Track tension on a small robot is set by moving its front wheels, the idlers. This arm carries them under a fixed rail.

Datum: x forward, z up from the ground, on the track's centre plane.
- Rail underside at z 163.3, 25.4 wide. Two M6 bolts go up into it at x 300 and 340, and clamp the arm.
- Travel: 20 back and 5 forward.
- An M6 jack screw points forward at z 153 and ends at x 287. Its nut reaches x 245.
- Idler axle at x 444, z 118: one shoulder screw from each side, with 13 mm of M8 thread. The idlers' rims start 19.5 mm from the centre plane.
- Belt lugs pass 20 mm from the axle's centre.
- The belt pulls back with up to 564 N at the axle.
- Mud and water. Sixty a year.

The arm has to drop 45 mm from the rail to the axle and carry slots and threads in three directions. At sixty a year it is milled from 6061 plate.

Two 13 mm threads end to end need 26 mm, so it is 27 mm wide. The nose has a 14 mm radius, which leaves 6 mm to the passing lugs.

The flat part is 18 mm high. At a slot 20.4 mm of width remains, a modulus of 1,102 mm³. The belt pulls 36 mm below its middle, so 564 N gives 20 N m and 19 MPa.

The front slot's ends stop the arm at about 20 mm back and 5 mm forward. The rear slot runs further aft, up to the jack's thread, so that the screw's tip has room when the arm is drawn back. The thread itself is 12 mm long, twice its diameter. The tail starts at x 268, and clears the jack nut by 3 mm at full slack.

The part in OpenSCAD (millimetres):

```openscad
// Idler arm. Its x and y are the robot's x and z. It slides under the top rail.

$fn = 96;
eps = 0.01;

TUBE = 25.4;
CLEAR_M6 = 6.6;
IDLER = [444, 118];
ROLLER_Z = 176;
ARM_W = 27;
ARM_H = 18;
ARM_TAIL = 268;
ARM_NOSE = 14;
ARM_KNEE = 404;
ARM_EDGE = 6;
SLACKEN = 20;
TIGHTEN = 5;
CLAMP_XS = [300, 340];
JACK_Z = 153;
JACK_NUT_L = 12;
ARM_TOP = ROLLER_Z - TUBE / 2;
ARM_SLOTS = [
    [ARM_TAIL + JACK_NUT_L + CLEAR_M6 / 2, CLAMP_XS[0] + SLACKEN],
    [CLAMP_XS[1] - TIGHTEN, CLAMP_XS[1] + SLACKEN]
];

function polar(radius, degrees) = radius * [cos(degrees), sin(degrees)];

function arc(centre, radius, start, end) =
    let (n = ceil(abs(end - start) / 360 * $fn))
    [for (i = [0:n]) centre + polar(radius, start + (end - start) * i / n)];

heading = atan2(IDLER[1] - ARM_TOP + ARM_NOSE, IDLER[0] - ARM_KNEE + ARM_NOSE / 3);
top = IDLER + polar(ARM_NOSE, heading + 90);
under = IDLER + polar(ARM_NOSE, heading - 90);
back = [1 / tan(heading), 1];
knee = top + back * (ARM_TOP - top[1]);
crook = under + back * (ARM_TOP - ARM_H - under[1]);

// Both bends curve about a point below their corner.
bend_r = 2 * ARM_EDGE;
bend_centre = [-bend_r * tan(-heading / 2), -bend_r];

module side() {
    difference() {
        polygon(concat(
            [[ARM_TAIL, ARM_TOP - ARM_H], [ARM_TAIL, ARM_TOP]],
            arc(knee + bend_centre, bend_r, 90, 90 + heading),
            arc(IDLER, ARM_NOSE, heading + 90, heading - 90),
            arc(crook + bend_centre, bend_r, 90 + heading, 90)
        ));
        translate(IDLER)
            circle(d = 8);
    }
}

module clamp_slot(start, end) {
    translate([0, ARM_TOP + eps, 0])
        rotate([90, 0, 0])
            linear_extrude(ARM_H + 1 + eps)
                hull()
                    for (x = [start, end])
                        translate([x, 0])
                            circle(d = CLEAR_M6);
}

module jack_hole() {
    translate([ARM_TAIL - eps, JACK_Z, 0])
        rotate([0, 90, 0])
            cylinder(d = 6, h = JACK_NUT_L + CLEAR_M6 / 2 + eps);
}

module arm() {
    difference() {
        translate([0, 0, -ARM_W / 2])
            linear_extrude(ARM_W)
                side();
        for (s = ARM_SLOTS)
            clamp_slot(s[0], s[1]);
        jack_hole();
    }
}

arm();
```
